A frameless motor needs a housing that sits on the back of a gearhead, inside a gripper's barrel. Gearhead face: z = 0, z away from it.

- Gearhead: 52 mm outside, recess 25 × 2.3 mm, 3 mm pin at radius 20 (90°), 2 mm high.
- Front shaft bearing: 13 mm outside, z −1 to 4.
- Stator: 50 mm outside, stack at z 5.5 to 15.5. Coils, 34 to 46.5 mm across, overhang 2 mm each way. Groove 3.1 wide, 1.1 deep at 270°.
- End cover at z 20.5: 50 × 1.5 mm spigot, M2.5 screws at radius 28 (75/195/315°).
- Three M3 screws run past the gearhead at radius 28 (45/165/285°) and tie the drive together.

The barrel's mouth is 66 mm, and the motor must pass it. Motor torque peaks at 0.22 N m; the coils shed 8 W in a full grip. The rotor's air gap is 0.4 mm, so stator and bearing must be concentric. 500 a year.

With a 0.4 mm air gap, the stator's bore and the bearing's seat are cut in one chucking. The housing is turned from 6061-T6, which also carries the coils' heat away.

The outside is 62 mm, 2 mm clear of the barrel's mouth all round. That leaves about 1.3 mm of metal on each side of the tie screws, which pass outside the stator. Over the first 4 mm it narrows to the gearhead's 52 mm.

The stator is bonded into a 50.04 mm bore against a shoulder at z 5.5. The shoulder's 48.6 mm opening clears the coils, and a ring-shaped pocket leaves 1 mm under them. A radial hole at the middle of the stack takes a pin that enters the stator's groove and fixes its angle.

A 25 mm nose, 2 mm long, centres the housing in the gearhead, and a hole in the floor takes the gearhead's pin. Inside the nose, a 1 mm lip stops the bearing, so the seat adds little length.

The model, in FreeCAD:

```python
"""Motor housing. Origin on the face that meets the gearhead. All screws pass outside the stator, and a radial pin clocks it."""

import FreeCAD as App
import Part
from FreeCAD import Vector
from math import cos, radians, sin, tan

PITCH = {2.5: 0.45, 3: 0.5, 4: 0.7}
CLEAR = {2.5: 2.9, 3: 3.4, 4: 4.5, 6: 6.6}
TAP_DEPTH = 6.5
TAP_ROOM = 1.5
DRILL_POINT = 140
DOWEL_D = 3
PIN_GRIP = 0.01  # an m6 pin is pressed into a hole reamed this much under size, and slips into one at size
LEAD_IN = 0.5
SMALL_LEAD_IN = 0.3
SPIGOT_PLAY = 0.04
MOTOR_BEARING = (6, 13, 5)
BODY_T = 24
GEARHEAD_D = 52
GEARHEAD_L = 24
MOTOR_PILOT_D = 25
MOTOR_PILOT_H = 2
MOTOR_PIN_R = 20
MOTOR_Z = BODY_T + GEARHEAD_L
MOTOR_D, MOTOR_L, MOTOR_WALL_T, MOTOR_WAIST_L = 62, 20.5, 3.5, 4
MOTOR_LIP_D = 11
MOTOR_LIP_T = 1
MOTOR_SCREW_R = 28
STATOR_D = 50
STATOR_FROM = 5.5
STATOR_STACK = 10
STATOR_SHOULDER_D = 48.6
COIL_ROOM_BORE, COIL_ROOM_DEPTH = 32, 1  # leaves 1 mm under the coils; 1.5 mm are free over them
STATOR_SEAT_D = STATOR_D + SPIGOT_PLAY
FRONT_MOTOR_BEARING_Z = MOTOR_Z - MOTOR_PILOT_H + MOTOR_LIP_T
ROTOR_Z = MOTOR_Z + STATOR_FROM


def polar(r, angle):
    return r * cos(radians(angle)), r * sin(radians(angle))


def ring(r, angles):
    return [polar(r, a) for a in angles]


MOTOR_PIN = (0, MOTOR_PIN_R)
TIE_ANGLES, SHIELD_SCREW_ANGLES = (45, 165, 285), (75, 195, 315)
TIES, SHIELD_SCREWS = ring(MOTOR_SCREW_R, TIE_ANGLES), ring(MOTOR_SCREW_R, SHIELD_SCREW_ANGLES)


def section(points):
    """Half section (radius, height) for a revolve about z."""
    half = [Vector(r, 0, z) for r, z in points]
    return Part.Face(Part.makePolygon(half + half[:1]))


def blind_hole(d, depth, drill_d, drill_depth):
    """A tapped or reamed hole down from z = 0, with its deeper pilot hole and the drill's point."""
    point = drill_d / 2 / tan(radians(DRILL_POINT / 2))
    half = section([(0, 0), (d / 2, 0), (d / 2, -depth), (drill_d / 2, -depth), (drill_d / 2, -drill_depth), (0, -drill_depth - point)])
    return half.revolve(Vector(0, 0, 0), Vector(0, 0, 1), 360)


def tapped_hole(d, depth=TAP_DEPTH):
    return blind_hole(d, depth, d - PITCH[d], depth + TAP_ROOM)


STATOR_PIN_Z = ROTOR_Z + STATOR_STACK / 2

outer, waist, pilot, seat, c = MOTOR_D / 2, GEARHEAD_D / 2, (MOTOR_PILOT_D - SPIGOT_PLAY) / 2, MOTOR_BEARING[1] / 2, SMALL_LEAD_IN
nose, seat_from, floor = -MOTOR_PILOT_H, FRONT_MOTOR_BEARING_Z - MOTOR_Z, MOTOR_WALL_T - COIL_ROOM_DEPTH
housing = section([(MOTOR_LIP_D / 2, nose), (pilot - LEAD_IN, nose), (pilot, nose + LEAD_IN), (pilot, 0), (waist - c, 0), (waist, c),
                   (waist, MOTOR_WAIST_L), (outer - LEAD_IN, MOTOR_WAIST_L), (outer, MOTOR_WAIST_L + LEAD_IN),
                   (outer, MOTOR_L), (STATOR_SEAT_D / 2 + LEAD_IN, MOTOR_L), (STATOR_SEAT_D / 2, MOTOR_L - LEAD_IN), (STATOR_SEAT_D / 2, STATOR_FROM),
                   (STATOR_SHOULDER_D / 2, STATOR_FROM), (STATOR_SHOULDER_D / 2, floor), (COIL_ROOM_BORE / 2, floor), (COIL_ROOM_BORE / 2, MOTOR_WALL_T),
                   (seat + c, MOTOR_WALL_T), (seat, MOTOR_WALL_T - c), (seat, seat_from), (MOTOR_LIP_D / 2, seat_from)])
housing = housing.revolve(Vector(0, 0, 0), Vector(0, 0, 1), 360)

holes = [Part.makeCylinder(DOWEL_D / 2, floor, Vector(*MOTOR_PIN, 0))]
holes += [Part.makeCylinder(CLEAR[3] / 2, MOTOR_L, Vector(x, y, 0)) for x, y in TIES]
holes += [tapped_hole(2.5).translated(Vector(x, y, MOTOR_L)) for x, y in SHIELD_SCREWS]
holes.append(Part.makeCylinder((DOWEL_D - PIN_GRIP) / 2, outer - STATOR_D / 2 + 2,
                               Vector(0, -outer - 1, STATOR_PIN_Z - MOTOR_Z), Vector(0, 1, 0)))

result = housing.cut(holes)
Part.show(result)
```
